- The core of a floor robot's main brush. It carries four glued strips, two of bristle and two of rubber, each 10 mm high on a foot 6 mm wide that winds round the core.
- The finished brush measures 38 mm over the strips.
- An ABS cap closes each end, and the caps' inner faces stand 144 mm apart. The caps reach 7 mm into the core, and their plugs will be made to suit it. They need a bore of at least 12 mm.
- It turns at 1,000 rpm. Peak torque is 0.1 N m, which is 5.3 N at the bristle tips if something jams at mid-length.
- Surroundings: dust, hair, damp floors.
- Quantity: 100,000 a year.

Strips 10 mm high on a 38 mm brush leave a core 18 mm across. It has to be straight, light and easy to glue.

I saw it from extruded ABS tube with a 2 mm wall. A moulded core would need draft: 0.6° over 144 mm takes 1.5 mm off each side, most of the wall. Extrusion keeps both diameters constant, so the strips lie level and both caps are seated alike. ABS also bonds to the ABS caps with solvent.

The loads are small. A 5.3 N jam at mid-span bends the tube with 5.3 × 144 / 4 = 190 N mm, about 0.5 MPa, and it sags about 0.05 mm. The peak torque adds about 0.14 MPa of shear. The wall is therefore set by handling and gluing, not by strength. The 14 mm bore gives the caps room for their plugs.

The ends are cut square and have no other features.

CAD program (OpenSCAD, mm):

```openscad
// Roller tube.

$fn = 96;

WALL = 2;
ROLLER_HALF = 72;
TUBE_D = 18;

eps = 0.01;

difference() {
    cylinder(d = TUBE_D, h = 2 * ROLLER_HALF, center = true);
    cylinder(d = TUBE_D - 2 * WALL, h = 2 * ROLLER_HALF + 2 * eps, center = true);
}
```
